Each side of a robot's wrist has a train of three gears that needs closing in oil-tight. One design should serve both sides: 200 a year.

Measure back from the bend axis and out from the machined cheek face. The face is egg-shaped: R72 about the axis and R54 about a point 70 back. It has eight M5 threads, at 58 ahead/±24, 20 ahead/±60, 35 back/±55 and 90 back/±40, and two 4 mm dowels at 62 back/±46.

The gears stand 7.5 mm out. Two of Ø33 lie at 0 and 96 back. Between them, at 48 back, an idler of Ø69 needs its axle: its bearing is 10 × 19 × 5 and lies 1 to 6 mm out. It loads the axle with 2 × 3.8 / 0.015 = 507 N. On one side, a 5 × 11 × 3 bearing on the bend axis, 8 to 11 mm out, also needs a seat. Provide a drain for an M10 × 1 plug, 5 mm long.

The cover has to carry a bearing axle as well as keep oil in, so I make it one stiff aluminium casting and mill the precise features in it.

The gear pocket is 8.5 mm deep and leaves 2.5 mm round the tooth tips and 1 mm above them. The idler's axle is a stub left standing in the pocket: Ø9.96 for the bearing, with a Ø12.5 shoulder behind it. That fit is 0.04 mm loose, so the bearing's inner ring is bonded on with retaining compound. The 507 N act 2.5 mm from that shoulder and give 507 × 2.5 / 97 = 13 N/mm², so a separate steel pin isn't needed. Two reamed dowel holes place the stub against the other gears.

On the bend axis a Ø10.99 seat grips the small bearing's outer ring, and a Ø9 relief keeps its inner ring free. Both covers have this seat, so they are identical.

The flat face is fitted to the cheek with anaerobic sealant, which keeps the oil in. The roof is about 5 mm thick, but 2.2 mm over the small bearing's relief, and slopes to the rim. Screw heads sink into wells over 4 mm of metal. The drain has a raised boss, so that its plug ends 2.5 mm short of the teeth.

CAD program (CadQuery, mm):

```python
"""Wrist cover. The bend axis is z, back is -x, and the machined cheek face lies at z = 60."""

import math
import cadquery as cq

PLAY = 0.04
SLIP = 0.03  # on the reamed dowel holes of a piece that comes off
CLEAR = {3: 3.4, 4: 4.5, 5: 5.5, 6: 6.6, 8: 9, 10: 11, 12: 13.5}
SINK = {3: 6.5, 4: 8, 5: 10, 6: 11, 8: 15, 10: 18, 12: 20}
BEARINGS = {"618/5": (5, 11, 3), "6800": (10, 19, 5), "6801": (12, 21, 5), "6004": (20, 42, 12), "6203": (17, 40, 12), "6205": (25, 52, 15), "6807": (35, 47, 7), "32913": (65, 90, 17), "32916": (80, 110, 20)}


def polar(radius, angle, centre=(0, 0)):
    return (centre[0] + radius * math.cos(math.radians(angle)), centre[1] + radius * math.sin(math.radians(angle)))


def both_sides(points):
    return [*points, *((x, -y) for x, y in reversed(points))]


def ring_seat(code):
    """The N6 bore that grips a bearing's outer ring."""
    outside = BEARINGS[code][1]
    return round(outside - (0.04 if outside > 80 else 0.02 if outside > 12 else 0.01), 2)


def centres(pair):
    module, pinion, wheel = pair
    return module * (pinion + wheel) / 2


CHEEK_GEARS = (1.5, 20, 44)
IDLER_X = -centres(CHEEK_GEARS)
CROSS_X = 2 * IDLER_X
CHEEK_R, CHEEK_TAIL, CHEEK_TAIL_R = 72, -70, 54
CHEEK_FACE = 60
COVER_TOP = 74
CHEEK_SCREWS = both_sides([(58, 24), (20, 60), (-35, 55), (-90, 40)])
CHEEK_PLUG_AT, CHEEK_PLUG_Z = (-78, 0), COVER_TOP + 1  # its collar stands on the cover, not in it, so that its end is 2.5 clear of the teeth
CHEEK_DOWELS = both_sides([(-62, 46)])
CHEEK_POCKET = CHEEK_FACE + 8.5
TAIL_BEARING_Y, TAIL_RELIEF, TAIL_ROOM = CHEEK_POCKET - 0.5, 9, 0.3  # the small bearing on the bend axis, and the room beyond its inner ring
TAIL_BEARING_END = TAIL_BEARING_Y + BEARINGS["618/5"][2]
CENTRE = [(0, 0)]


def spun(profile, spots=CENTRE):
    """Revolves (diameter, level) points about z at each spot."""
    points = [(0, profile[0][1]), *((d / 2, z) for d, z in profile if d), (0, profile[-1][1])]
    tool = cq.Workplane("XZ").polyline(points).close().revolve(360, (0, 0), (0, 1))
    return cq.Workplane("XY").pushPoints(spots).eachpoint(tool)


def reamed(d, start, depth, spots, over=0):
    """Blind dowel holes with a drilled tip beyond the reamed depth."""
    core, floor = d - 0.2, start + depth + 1
    tip = floor + core / 2 * math.tan(math.radians(20))
    return spun([(d + over, start), (d + over, start + depth), (core, start + depth), (core, floor), (0, tip)], spots)


def cheek(inset, level):
    """The egg shape of the wrist's cheeks."""
    angle = 90 + math.degrees(math.asin((CHEEK_R - CHEEK_TAIL_R) / -CHEEK_TAIL))
    nose = [polar(CHEEK_R - inset, a) for a in (-angle, 0, angle)]
    tail = [polar(CHEEK_TAIL_R - inset, a, (CHEEK_TAIL, 0)) for a in (angle, 180, -angle)]
    return (
        cq.Workplane("XY", origin=(0, 0, level))
        .moveTo(*nose[0])
        .threePointArc(nose[1], nose[2])
        .lineTo(*tail[0])
        .threePointArc(tail[1], tail[2])
        .close()
        .val()
    )


def wrist_cover_casting():
    sections = [(-0.2, CHEEK_FACE - 2), (0.3, CHEEK_FACE + 6), (2.5, CHEEK_FACE + 10), (8, CHEEK_FACE + 12), (30, COVER_TOP)]
    shell = cq.Solid.makeLoft([cheek(inset, z) for inset, z in sections], True)
    return (
        cq.Workplane(obj=shell)
        .union(spun([(80, COVER_TOP - 2), (74, COVER_TOP + 1.5)], [(-14, 0)]))
        .cut(spun([(29, COVER_TOP - 0.5), (32, COVER_TOP + 1.5)], [(-14, 0)]))
        .cut(spun([(15, CHEEK_FACE + 7), (19, COVER_TOP)], CHEEK_SCREWS))
        .union(spun([(24, COVER_TOP - 1), (20, CHEEK_PLUG_Z + 1.5)], [CHEEK_PLUG_AT]))
    )


piece = wrist_cover_casting().cut(cq.Workplane("XY", origin=(0, 0, CHEEK_FACE)).rect(300, 200).extrude(-2))
piece = (
    piece.copyWorkplane(cq.Workplane("XY", origin=(0, 0, CHEEK_FACE)))
    .pushPoints([(IDLER_X, 0)])
    .slot2D(-CROSS_X + 38, 38)
    .cutBlind(CHEEK_POCKET - CHEEK_FACE)
    .pushPoints([(IDLER_X, 0)])
    .circle(74 / 2)
    .cutBlind(CHEEK_POCKET - CHEEK_FACE)
)

# the idler's stub
stub = [(9.4 - PLAY, CHEEK_FACE + 1), (10 - PLAY, CHEEK_FACE + 1.3), (10 - PLAY, CHEEK_FACE + 6), (12.5, CHEEK_FACE + 6), (12.5, CHEEK_POCKET)]
piece = piece.union(spun(stub, [(IDLER_X, 0)]))

# for the small bearing on the bend axis; the shoulder meets only its outer ring
seat = ring_seat("618/5")
piece = piece.cut(
    spun(
        [
            (seat + 0.6, CHEEK_POCKET),
            (seat, CHEEK_POCKET + 0.3),
            (seat, TAIL_BEARING_END),
            (TAIL_RELIEF, TAIL_BEARING_END),
            (TAIL_RELIEF, TAIL_BEARING_END + TAIL_ROOM),
        ]
    )
)

# Counterbored holes for cap screws.
piece = (
    piece.copyWorkplane(cq.Workplane("XY", origin=(0, 0, COVER_TOP)))
    .pushPoints(CHEEK_SCREWS)
    .cboreHole(CLEAR[5], SINK[5], COVER_TOP - (CHEEK_FACE + 4), COVER_TOP - CHEEK_FACE)
)
piece = piece.cut(reamed(4, CHEEK_FACE, 5.5, CHEEK_DOWELS, SLIP))

# M10 x 1, drain
piece = (
    piece.copyWorkplane(cq.Workplane("XY", origin=(0, 0, CHEEK_PLUG_Z + 1.5)))
    .pushPoints([CHEEK_PLUG_AT])
    .cboreHole(10, 15, 1.5, CHEEK_PLUG_Z + 1.5 - CHEEK_POCKET)
)

result = piece
```
